- Job: keep spray and dust out between an electronics box and its screwed lid, which is opened for service.
- Datum: centre of the box opening, x across, y along.
- Below: a flat frame, 392 × 518 mm outside, with a 344 × 470 mm opening whose corners have a 6 mm radius.
- Above: a flat lid of 1.9 mm sheet, held 2.96 mm above the frame by eight standoffs of 7.1 mm diameter.
- Standoffs at (±182, −225), (±182, 0), (±182, 225) and (0, ±245).
- The lid can bow slightly between screws up to 225 mm apart.
- The seal must stay in place when the lid comes off.
- Outdoors, wet, full sun. 300 a year.

Sheet that can bow between screws needs a soft seal with plenty of stroke, so I use closed-cell foam 4.76 mm thick. The standoffs squeeze it to 2.96 mm, or 38%, however hard the screws are tightened.

It is one ring, cut on a steel-rule die, so there is no joint to leak. The inner edge follows the frame's opening, including its 6 mm corners. The outer edge stays 2 mm inside the frame's edge, which leaves room for placing it by hand. That makes a band 22 mm wide.

The eight holes are 8 mm, 0.45 mm clear of the standoffs all round, so the foam drops over them without bunching. Beside each hole 6 mm of foam remains toward the opening and 8 mm toward the weather. The ring is glued to the frame, so it stays there when the lid is lifted.

The part in CadQuery (millimetres):

```python
"""Lid gasket. The centre of the box opening lies at x = 0, y = 413, and the face glued to the frame is z = 0."""

import cadquery as cq

SIDES = (-1, 1)  # left, right
LID_W = 400
LID_FRONT = 150
LID_L = 526
BODY_Y = LID_FRONT + LID_L / 2
TUB_W = LID_W - 8
TUB_L = LID_L - 8
RIM_W = 24
TUB_FRONT, TUB_REAR = BODY_Y - TUB_L / 2, BODY_Y + TUB_L / 2
COVER_POST_HOLE = 8
GASKET_T = 4.76
LID_SCREW_IN, LID_SCREW_PITCH = 14, 225  # three along each side, and one in the middle of each end
LID_SCREWS = [*[(side * (TUB_W / 2 - LID_SCREW_IN), BODY_Y + k * LID_SCREW_PITCH) for side in SIDES for k in (-1, 0, 1)],
              (0, TUB_FRONT + LID_SCREW_IN), (0, TUB_REAR - LID_SCREW_IN)]
inset = 2
hole = COVER_POST_HOLE
thick = GASKET_T

opening = (
    cq.Workplane("XY")
    .center(0, BODY_Y)
    .rect(TUB_W - 2 * RIM_W, TUB_L - 2 * RIM_W)
    .extrude(thick)
    .edges("|Z")
    .fillet(6)
)
screw_holes = cq.Workplane("XY").pushPoints(LID_SCREWS).circle(hole / 2).extrude(thick)

result = (
    cq.Workplane("XY")
    .center(0, BODY_Y)
    .rect(TUB_W - 2 * inset, TUB_L - 2 * inset)
    .extrude(thick)
    .edges("|Z")
    .fillet(1)
    .cut(opening)
    .cut(screw_holes)
)
```
